Over a robot's right wheel well, this cover holds a swinging wheel arm. From the robot's centre on the floor, x right and y forward, the arm pivots at y 44, z 31 on a 28 mm sleeve at x 92 and an 8 mm trunnion at x 111, and may drop 18°. Its 62 mm wheel turns at y −10, x 110 to 126. The arm's end, of 20 mm radius round the axle, must stop at z 51. A 3 by 8 mm horn rises from the pivot at x 95.5; a 9 N spring, 56 mm between hooks, pulls its eye at y 42, z 58 rearward. The well's 2 mm wall ends at z 31, with the lower halves of both bearings in it; inside, it spans x 92.2 to 128.5 from y −43 to 26, and x 92.2 to 111 from there to y 61.5. Chassis bosses end at z 31 too, at (119, 33.5) and (85.5, −20); a deck lies at z 69. A finger 3.8 mm thick reaches 7 mm outward from the horn at y 45.8, z 58; when the arm drops, it works a switch over the roof, with holes at y 27.7, x 104 and 113.5. One wheel may carry all 18 N. 100,000 a year.

With 18 N on the wheel, the spring carries 9 × 27 / 54 = 4.5 N of it and the stop 13.5 N. The wheel lies outboard, which loads the outer bearing with some 20 N. ABS with 2 mm walls will do.

The upper halves of both bearings are formed in it, with 0.3 mm of clearance on the diameter, so the arm drops into the chassis and is trapped by two screws. The roof lies at z 54; over the wheel it rises as an arch round the axle, 2.4 mm clear of the tyre.

A rib 8 mm long and 2 mm thick reaches down to z 51 above the axle and stops the arm there. The horn passes through a slot 4 mm wide, whose rear end stops it at 18°. Round y 45.8 the slot widens outward to x 105, so that the finger comes through as the cover is lowered over the raised arm. Behind, a post holds the spring's other hook in a notch near y −14. The roof also carries the switch's peg and screw boss.

The model, in FreeCAD:

```python
"""Right wheel housing."""

import math
import FreeCAD as App
import Part
from FreeCAD import Vector

WALL = 2
DRAFT, DEEP_DRAFT = 1, 0.6  # the second for tall ribs, bosses and cores
ROOT_R = 1
BODY_R = 160
TOP_Z = 75
LARGE_CLEAR = 2.9
SMALL_PILOT = 1.8
SMALL_BOSS = 4.6
FIRST = (0.5, 12, 48)
SECOND = (0.6, 12, 48)
THIRD = (0.7, 12, 48)
WHEEL_D = 62
AXLE_Y = -10
AXLE_Z = WHEEL_D / 2
CASE_X = 94  # face of the wheel motor
WHEEL_PINS = [sum(m * (a + b) / 2 for m, a, b in (FIRST, SECOND, THIRD)[:n]) for n in (1, 2)]
ARM = WHEEL_PINS[1] + THIRD[0] * (THIRD[1] + THIRD[2]) / 2
PIVOT_Y = AXLE_Y + ARM
ARM_R = (15.5, 20)
ARM_DROP = 18
SLEEVE_D, TRUNNION_D = 28, 8
HORN_R, HORN_W, HORN_T = 27, 8, 3
FINGER_AHEAD, FINGER_D, FINGER_L = 1.8, 3.8, 7
WELL_X, WELL_Y = (92.2, 111, 128.5), (-43, 26, 61.5)
ROOF_Z = 54
HOUSING_SCREWS = [(119, 33.5), (85.5, -20)]
WHEEL_SPRING_L = 52
DROP_SWITCH_X = 108.7
SWITCH_PITCH = 9.5
SWITCH_HOLE = 2.35
SWITCH_PRESSED = 7.8  # at the stops; the lever trips at 8.8 +- 0.8 from the holes, and lets go by 10.4
FINGER_DROPPED = PIVOT_Y + FINGER_AHEAD * math.cos(math.radians(ARM_DROP)) - HORN_R * math.sin(math.radians(ARM_DROP))
DROP_SWITCH = (DROP_SWITCH_X, FINGER_DROPPED - FINGER_D / 2 - SWITCH_PRESSED, ROOF_Z)


def lean(height, draft=DRAFT):
    return abs(height) * math.tan(math.radians(draft))


def span(middle, size):
    return middle - size / 2, middle + size / 2


def grown(ends, by):
    return min(ends) - by, max(ends) + by


def rounded(points, radii, z):
    """A closed outline with square corners, each rounded by its radius."""
    corners = []
    for i, (x, y) in enumerate(points):
        p, r = Vector(x, y, z), radii[i]
        if not r:
            corners.append((p,))
            continue
        back = (Vector(*points[i - 1], z) - p).normalize()
        ahead = (Vector(*points[(i + 1) % len(points)], z) - p).normalize()
        middle = p + (back + ahead) * (r * (1 - math.sqrt(0.5)))
        corners.append((p + back * r, middle, p + ahead * r))
    edges = []
    for i, corner in enumerate(corners):
        edges.append(Part.LineSegment(corners[i - 1][-1], corner[0]).toShape())
        if len(corner) == 3:
            edges.append(Part.Arc(*corner).toShape())
    return Part.Wire(edges)


def panel(xs, ys, z, radius=0, grow=0):
    """A rectangle with round corners, moved outward by grow."""
    (x0, x1), (y0, y1) = grown(xs, grow), grown(ys, grow)
    return rounded([(x0, y0), (x1, y0), (x1, y1), (x0, y1)], [radius + grow if radius else 0] * 4, z)


def block(xs, ys, zs, radius=0, draft=DRAFT):
    """A drafted pad or pocket; its sizes hold at the first height."""
    foot = panel(xs, ys, zs[0], radius)
    if not draft:
        return Part.Face(foot).extrude(Vector(0, 0, zs[1] - zs[0]))
    return Part.makeLoft([foot, panel(xs, ys, zs[1], radius, -lean(zs[1] - zs[0], draft))], True, True)


def post(point, d, zs, draft=DRAFT):
    """A round boss or cored hole; d holds at the second height, its tip."""
    foot, top = sorted(zs)
    base = Vector(point[0], point[1], foot)
    if not draft:
        return Part.makeCylinder(d / 2, top - foot, base)
    root = d / 2 + lean(top - foot, draft)
    r0, r1 = (root, d / 2) if zs[0] < zs[1] else (d / 2, root)
    return Part.makeCone(r0, r1, top - foot, base)


def seat(point, d, zs, draft=0):
    """A hole for a pin or bush, with a lead-in at the first height, where d holds."""
    lead = (zs[0], zs[0] + math.copysign(0.3, zs[1] - zs[0]))
    return [post(point, d - 2 * lean(zs[1] - zs[0], draft), zs, draft),
            post(point, d - 2 * lean(0.3, draft), lead, 45)]


def pilot(point, d, zs):
    """A tapered hole for a thread-forming screw."""
    return seat(point, d, zs, DEEP_DRAFT)


def rod_x(xs, y, z, d):
    # drawn towards -x, which puts the seam on the underside
    return Part.makeCylinder(d / 2, abs(xs[1] - xs[0]), Vector(max(xs), y, z), Vector(-1, 0, 0))


def well_plan(z, grow=0):
    """The opening round a wheel and its arm."""
    inner, arm, wheel = WELL_X[0] - grow, WELL_X[1] + grow, WELL_X[2] + grow
    rear, step, front = WELL_Y[0] - grow, WELL_Y[1] + grow, WELL_Y[2] + grow
    return rounded([(inner, rear), (wheel, rear), (wheel, step), (arm, step), (arm, front), (inner, front)],
                   [2 + grow, 2 + grow, 2 + grow, 4 - grow, 6 + grow, 2 + grow], z)


def pivot_seats():
    """The two plain bearings in which a wheel arm swings."""
    return [rod_x(span(WELL_X[0], 8), PIVOT_Y, AXLE_Z, SLEEVE_D + 0.3),
            rod_x(span(WELL_X[1], 8), PIVOT_Y, AXLE_Z, TRUNNION_D + 0.3)]


def horn_slot():
    """The horn's slot in the housing roof: its rear end stops the arm."""
    drop = math.radians(ARM_DROP)
    return PIVOT_Y - (ROOF_Z - AXLE_Z) * math.tan(drop) - HORN_W / 2 / math.cos(drop), PIVOT_Y + HORN_W / 2 + 1


def spring_post():
    return PIVOT_Y - HORN_W / 2 - WHEEL_SPRING_L


def housing_form(inset=0):
    """The right wheel housing as one solid; with an inset, the room in it."""
    arch = WHEEL_D / 2 + 4.4 - inset

    # the drafted sides of the wheel arch
    x0, x1 = grown((WELL_X[1] - 3.6, WELL_X[2] - 0.7), WALL - inset)
    y0 = AXLE_Y - WHEEL_D
    slope = lean(TOP_Z - AXLE_Z)
    sides = Part.makePolygon([Vector(x0, y0, AXLE_Z), Vector(x1, y0, AXLE_Z), Vector(x1 - slope, y0, TOP_Z),
                              Vector(x0 + slope, y0, TOP_Z), Vector(x0, y0, AXLE_Z)])
    form = Part.Face(sides).extrude(Vector(0, 2 * WHEEL_D, 0))

    # its round top
    low = ROOF_Z - 4
    half = math.sqrt(arch ** 2 - (low - AXLE_Z) ** 2)
    rear, front = Vector(CASE_X, AXLE_Y - half, low), Vector(CASE_X, AXLE_Y + half, low)
    bow = Part.Arc(rear, Vector(CASE_X, AXLE_Y, AXLE_Z + arch), front).toShape()
    chord = Part.LineSegment(front, rear).toShape()
    form = form.common(Part.Face(Part.Wire([bow, chord])).extrude(Vector(BODY_R - CASE_X, 0, 0)))
    if inset:
        form = form.makeFillet(ROOT_R, [e for e in form.Edges if e.CenterOfMass.z > low + 1
                                        and not isinstance(e.Curve, Part.Line)])

    top = ROOF_Z - inset
    grow = WALL - inset
    well = Part.makeLoft([well_plan(AXLE_Z, grow), well_plan(top, grow - lean(top - AXLE_Z))], True, True)
    if inset:
        well = well.makeFillet(ROOT_R, [e for e in well.Edges if e.CenterOfMass.z > top - 0.001])
    return form.fuse(well).removeSplitter()


def make_right_wheel_housing():
    horn_x = CASE_X + HORN_T / 2
    housing = housing_form()
    (x0, y0), (x1, y1) = HOUSING_SCREWS
    # ears for the screws
    housing = housing.fuse(block(span(x0, 8), (y0 - 8, y0 + 4), (AXLE_Z, AXLE_Z + WALL), 3, 0))
    housing = housing.fuse(block((x1 - 4, x1 + 8), span(y1, 8), (AXLE_Z, AXLE_Z + WALL), 3, 0))
    screw, peg = ((x, DROP_SWITCH[1]) for x in span(DROP_SWITCH[0], SWITCH_PITCH))  # these hold the drop switch
    # turned so that the seam is inside the wall
    peg_post = post(peg, 4, (AXLE_Z, ROOF_Z)).rotated(Vector(peg[0], peg[1], 0), Vector(0, 0, 1), 180)
    housing = housing.fuse(peg_post).removeSplitter()
    housing = housing.cut(housing_form(WALL))
    for tool in pivot_seats():
        housing = housing.cut(tool)
    for point in HOUSING_SCREWS:
        housing = housing.cut(post(point, LARGE_CLEAR, (AXLE_Z, AXLE_Z + WALL), 0))
    # the arm bears on this under the robot's weight
    housing = housing.fuse(block(span(CASE_X + 1, 2), span(AXLE_Y, 8), (ROOF_Z - WALL, AXLE_Z + ARM_R[1]), draft=0))
    roof = (ROOF_Z - WALL, ROOF_Z)
    housing = housing.cut(block(span(horn_x, HORN_T + 1), horn_slot(), roof, draft=0))
    housing = housing.cut(block((horn_x, CASE_X + HORN_T + FINGER_L + 1),
                                span(PIVOT_Y + FINGER_AHEAD, FINGER_D + 1.6), roof, draft=0))
    hook = AXLE_Z + HORN_R
    # the spring's hook lies in the notch of this post
    housing = housing.fuse(block(span(horn_x, 2.6), (spring_post() - 8, spring_post()), (ROOF_Z, hook + 3), 0.6))
    housing = housing.cut(block(span(horn_x, 4), (spring_post() - 2.9, spring_post() - 1.7), (hook + 3, hook - 0.3)))
    housing = housing.fuse(post(peg, SWITCH_HOLE - 0.1, (ROOF_Z, ROOF_Z + 3), 0))
    housing = housing.fuse(post(screw, SMALL_BOSS, (roof[0], ROOF_Z - 5)))
    for tool in pilot(screw, SMALL_PILOT, (ROOF_Z, ROOF_Z - 5)):
        housing = housing.cut(tool)
    return housing.removeSplitter()


result = make_right_wheel_housing()
Part.show(result)
```
